Design the socket that holds a 4 mm mast rod upright on a multirotor, ten a year. Its base rests on a metal plate, taken as height 0, and one M3 screw comes up through that plate and reaches 4.7 mm into it. A 3 mm thick cover lies on that plate, with a round hole for it. A cable runs up beside it and is tied to it with a 3 mm wide tie above the cover.

The rod carries a compass, so it must not turn; it has a flat along its lowest 15 mm. The rod may come out for service. A sideways knock of 10 N arrives 50 mm above the plate. Keep the foot under 12 mm across, to leave room for the cable.

Everything here is round about one axis except the clamping, so I turn it from 6061 aluminium bar, 9 mm across and 23 mm tall.

The lower 7 mm is tapped M3, more than the screw reaches. Above it a 4.1 mm bore takes 16 mm of rod, four times its diameter, and leaves a wall of 2.45 mm.

Two M2.5 screws from one side, at 13 and 19 mm height, press on the rod's flat. Two of them in line stop the rod from turning and rocking, and they come undone for service. Below them 10 mm stays free above the plate, enough for the cover and the cable tie.

The knock makes 500 N mm at the base. Levering over the edge, 4.1 mm from the centre, it pulls the screw with about 120 N, which M3 takes easily. The edges are broken by 0.4 mm.

The model, in OpenSCAD:

```openscad
// Mast foot.

$fn = 96;

M3 = 3;
MAST_FOOT_D = 9;
MAST_FOOT_H = 23;
MAST_BORE = 4.1;
MAST_SEAT = 7;
EDGE_BREAK = 0.4;
MAST_SCREW_Z = [13, 19];
MAST_SCREW_D = 2.5;

eps = 0.01;

r = MAST_FOOT_D / 2;
bore = MAST_BORE / 2;
c = EDGE_BREAK;

// Half of a turned piece's section, as [radius, height]
profile = [
    [M3 / 2, 0],
    [r - c, 0],
    [r, c],
    [r, MAST_FOOT_H - c],
    [r - c, MAST_FOOT_H],
    [bore + c, MAST_FOOT_H],
    [bore, MAST_FOOT_H - c],
    [bore, MAST_SEAT],
    [M3 / 2, MAST_SEAT]
];

module foot() {
    difference() {
        rotate_extrude() polygon(profile);
        for (z = MAST_SCREW_Z)
            translate([0, 0, z])
                rotate([0, -90, 0])
                    cylinder(d = MAST_SCREW_D, h = r + eps);
    }
}

foot();
```
